- One of three ribs that pass a drone wing's load to the frame below.
- Datum: the wing's foremost line and flat underside.
- Spars through the rib: carbon tubes of 6 mm at 25 mm back, 12 mm up, and of 10 mm at 88 mm back, 13.5 mm up.
- Foam skins are glued on. Between them the height starts 3 mm above the underside, reaches 25 mm at 60 mm back and falls to 7.5 mm at 190 mm. The lower skin has 13.4 mm holes above the posts, the upper skin 9 mm holes for the screws.
- Frame posts: 9 mm across, with M3 threads, at 100.5 and 129.5 mm back. Their tops are 1.5 mm above the underside and may stray 0.4 mm each way. Screws go in from above.
- Lift: 10 N at 55 mm back.
- Six a year, outdoors.

The lift acts ahead of both posts, so it levers: the front screw pulls with 10 x 74.5/29 = 26 N while the rear post is pressed. Foam can't take a screw, so this rib is sintered in PA12.

Two towers, 13 mm across, go down through the lower skin and stand on the posts. Each has a 10.2 mm pocket, 1.5 mm deep, and a 3 mm floor with a 4.2 mm hole. That leaves 0.6 mm round post and screw, more than the 0.4 mm stray. Above the floor an 8.2 mm bore takes washer and key.

Sleeves 12 mm long are bonded on the spars, with 0.15 mm all round for epoxy. The rear sleeve merges with the front tower, which gives the load a short way. The web is only 2 mm thick, with two windows; flanges 8 mm wide below and 6 mm above widen the glue joints. It is printed with the web in the layers and the spar bores upright.

CAD program (build123d, mm):

```python
"""Saddle rib. A flanged rib with sleeves on the spars, and two towers that stand on a pylon's posts. The wing's centre of mass lies over the front one."""

import math
from build123d import *

ROTOR_X = 356
FRONT_CROSS_X = ROTOR_X
SIDES = (-1, 1)
BOND = 0.3
LEAD_IN = 0.5
PLATE = 3
POST_D = 9
POST_PITCH = 29
POST_PILOT = 1.5
WING_X = 241
WING_SKIN, RIB, SADDLE_WEB, RIB_END = 3, 3, 2, 190
TIP_WALL = 1.6
NOSE_SEAM = (0, 7)
UPPER_RUNS = [3, (8, 58), 3, (60, 20), 3, (150, 12), 3, (270, 7), 39, (400, 6.5), 42]  # flats, and the radius and angle of each curve between them
UPPER_START, LOWER_END, LOWER_NOSE = 2, 207, 6
SPARS = {"front": (25, 12, 6, 5), "main": (88, 13.5, 10, 9)}  # x, z, diameter, bore
RIB_WINDOWS = [(56, 13.5, 44, 13), (117, 11.5, 34, 9), (151, 9, 22, 5)]  # x, z, length, height
TOWERS_X = [FRONT_CROSS_X - WING_X + s * POST_PITCH / 2 for s in SIDES]
TOWER_D = 13
TOWER_ROOM = 1.2  # on the diameter, round each post and screw: pinned pylons and glued ribs stray 0.4 each way


def way(flat):
    return (flat[1] - flat[0]).normalized()


def inward(flat):
    """Outlines run clockwise: the material lies to the right."""
    return Vector(way(flat).Y, -way(flat).X)


def walked(start, heading, runs):
    """The flats of a line that runs straight and curves to the right by turns."""
    here, flats = Vector(start), []
    for run in runs:
        length, turn = (2 * run[0] * math.sin(math.radians(run[1]) / 2), run[1]) if isinstance(run, tuple) else (run, 0)
        there = here + Vector(length, 0).rotate(Axis.Z, heading - turn / 2)
        flats += [] if turn else [(here, there)]
        here, heading = there, heading - turn
    return flats


def shifted(flats, depth):
    return [(f[0] + inward(f) * depth, f[1] + inward(f) * depth) for f in flats]


def at_x(flat, x):
    return flat[0] + way(flat) * ((x - flat[0].X) / way(flat).X)


def between(flats, start, end):
    """The same flats, begun and ended at these points."""
    first = [(start, flats[0][1]), *flats[1:]]
    return [*first[:-1], (first[-1][0], end)]


def trace(flats, closed=False):
    for flat, following in zip(flats, [*flats[1:], flats[0] if closed else None]):
        Line(*flat)
        if following and (following[0] - flat[1]).length > 0.001:
            TangentArc(flat[1], following[0], tangent=way(flat))


def outline(flats, plane=Plane.XZ, closed=True):
    with BuildSketch(plane) as sketch:
        with BuildLine():
            trace(flats, closed)
            if not closed:
                Line(flats[-1][1], flats[0][0])
        make_face()
    return sketch.sketch


def band(flats, near, far):
    outer, inner = shifted(flats, near), shifted(flats, far)
    with BuildSketch(Plane.XZ) as sketch:
        with BuildLine():
            trace(outer)
            trace(inner)
            Line(outer[0][0], inner[0][0])
            Line(outer[-1][1], inner[-1][1])
        make_face()
    return sketch.sketch


UPPER = walked((0, NOSE_SEAM[1] - UPPER_START), 90, UPPER_RUNS)
UPPER = between(UPPER, Vector(NOSE_SEAM), UPPER[-1][1])
LOWER = walked((LOWER_END, 0), 180, [LOWER_END - LOWER_NOSE, (LOWER_NOSE, 90), NOSE_SEAM[1] - LOWER_NOSE])


def pin(plane, diameter, start, end, at=(0, 0), mode=Mode.ADD):
    with BuildSketch(plane.offset(start)) as sketch:
        with Locations(at):
            Circle(diameter / 2)
    extrude(sketch.sketch, amount=end - start, dir=plane.z_dir, mode=mode)


def drill(plane, diameter, start, end, at=(0, 0)):
    pin(plane, diameter, start, end, at, Mode.SUBTRACT)


def block(xs, ys, zs, mode=Mode.ADD):
    with Locations((min(xs), min(ys), min(zs))):
        Box(abs(xs[1] - xs[0]), abs(ys[1] - ys[0]), abs(zs[1] - zs[0]), align=Align.MIN, mode=mode)


def turned(profile, plane=Plane.XY, mode=Mode.ADD):
    """A profile of (radius, height), revolved about the plane's z."""
    with BuildSketch(Plane(plane.origin, x_dir=plane.x_dir, z_dir=-plane.y_dir)) as sketch:
        Polygon(*profile, align=None)
    revolve(sketch.sketch, Axis(plane.origin, plane.z_dir), mode=mode)


def bore(plane, diameter, floor, mouth, through=False, play=BOND):
    """A seat for a tube, with its play and a lead-in at each open end."""
    r, lead = (diameter + play) / 2, math.copysign(LEAD_IN, mouth - floor)
    start = [(r + LEAD_IN, floor), (r, floor + lead)] if through else [(r, floor)]
    turned([(0, floor), *start, (r, mouth - lead), (r + LEAD_IN, mouth), (0, mouth)], plane, Mode.SUBTRACT)


def along_y(origin, ear):
    return Plane(origin, x_dir=ear, z_dir=(0, 1, 0))


UP = (0, 0, 1)


def rib_outline():
    inside = shifted([*LOWER, *UPPER], WING_SKIN)
    return outline(between(inside, at_x(inside[0], RIB_END), at_x(inside[-1], RIB_END)), closed=False)


def rib_windows(windows):
    with BuildSketch(Plane.XZ) as sketch:
        for x, z, length, height in windows:
            with Locations((x, z)):
                SlotOverall(length, height)
    return sketch.sketch


with BuildPart() as rib:
    extrude(rib_outline(), amount=SADDLE_WEB / 2, both=True)
    extrude(rib_windows(RIB_WINDOWS[::2]), amount=RIB, both=True, mode=Mode.SUBTRACT)
    block((SPARS["front"][0], TOWERS_X[1]), (-4, 4), (WING_SKIN, WING_SKIN + TIP_WALL))
    extrude(band(UPPER[2:5], WING_SKIN, WING_SKIN + TIP_WALL), amount=3, both=True)
    for x in TOWERS_X:
        pin(Plane.XY, TOWER_D, 0, 17, (x, 0))
    for x, z, diameter, _ in SPARS.values():
        pin(Plane.XZ, diameter + 3, -6, 6, (x, z))
        bore(along_y((x, 0, z), UP), diameter, -6, 6, through=True)
    for x in TOWERS_X:
        bore(Plane((x, 0, 0)), POST_D, POST_PILOT, 0, play=TOWER_ROOM)
        drill(Plane.XY, 3 + TOWER_ROOM, 0, 10, (x, 0))
        drill(Plane.XY, 7 + TOWER_ROOM, POST_PILOT + PLATE, 30, (x, 0))

result = rib.part
```
